The carriage of a gear hobbing machine slides up and down a hardened iron way, and one adjustable strip must take up the sideways play, to about 0.02 mm a side, as the surfaces wear. The strip's slot, between the way's side face and the carriage, is 770 mm high and 40 mm wide, and widens from 6 mm at the top to 13.7 mm at the carriage's lower face. An M10 stud points down from that face, 34 mm out from the way's side and in the middle of the slot's width, for setting the strip from below; the carriage's side is 50 mm out. With the hob tilted 45 degrees, up to 7 kN presses sideways; oil and fine chips are about, and 60 strips are needed a year.

The slot's taper of 1 in 100 turns a long movement into a fine one, so this is a wedge pushed upward. It starts 22 mm below the top of the slot, and that travel takes up 0.22 mm of wear before the tip is flush.

Its thickness grows from 6.2 mm at the tip to 14 mm at the foot, where a 10 mm thick head turns outward to the stud. An 11 mm hole there lets one nut push the wedge in while a second, above the head, stops it from drawing itself tighter. The head hangs 30.4 mm below the carriage, which is the 22 mm of travel plus the 8.4 mm nut.

The strip is 38 mm wide, 1 mm clear at each edge. About 748 mm of it lies in the slot, so 7,000 / (38 x 748) = 0.25 MPa on average.

Cast iron slides well on the hardened way and is the softer, cheaper piece to wear. It is milled from continuous-cast bar, so no pattern is needed.

CAD program (FreeCAD, mm):

```python
"""Gib."""

import FreeCAD as App
import Part
from FreeCAD import Vector

PX, PZ = Vector(1, 0, 0), Vector(0, 0, 1)
COLUMN_HALF = 380
WAY_FACE = 1320
WAY_BACK = 1280
WAY_OUTER = 330
TABLE_TOP = 1055
HOB_Z = TABLE_TOP + 600
CARRIAGE_Z = (HOB_Z - 400, HOB_Z + 370)
GIB_THIN, GIB_TAPER, GIB_TRAVEL, GIB_HEAD, GIB_NUT, GIB_STUD, SIDE_PLAY = 6, 1 / 100, 22, 10, 8.4, (-18, 52), 0.02
GIB_GAP = GIB_TRAVEL + GIB_NUT
CLEARANCE = {5: 5.5, 6: 6.6, 8: 9, 10: 11, 12: 13.5, 16: 17.5, 20: 22, 24: 26}

GIB_BACK = [(-WAY_OUTER - GIB_THIN - (CARRIAGE_Z[1] - z) * GIB_TAPER, z)
            for z in (CARRIAGE_Z[1] - GIB_TRAVEL, CARRIAGE_Z[0] - GIB_GAP)]
GIB_ANCHOR = Vector(1300, -364, CARRIAGE_Z[0])

# Features are dimensioned in the machine's frame; this point is the piece's origin.
datum = Vector(WAY_BACK, -WAY_OUTER, CARRIAGE_Z[0])

face, (tip, head) = -WAY_OUTER - SIDE_PLAY, (z for _, z in GIB_BACK)
outline = [(face, tip), *GIB_BACK, (4 - COLUMN_HALF, head), (4 - COLUMN_HALF, head - GIB_HEAD), (face, head - GIB_HEAD)]
points = [Vector(WAY_BACK + 1, y, z) - datum for y, z in outline]
gib = Part.Face(Part.makePolygon(points + points[:1])).extrude(PX * (WAY_FACE - WAY_BACK - 2))

stud_hole = Part.makeCylinder(CLEARANCE[10] / 2, GIB_STUD[1] - GIB_STUD[0],
                              GIB_ANCHOR - datum - PZ * GIB_STUD[0], -PZ)
gib = gib.cut(stud_hole)

result = gib
Part.show(result)
```
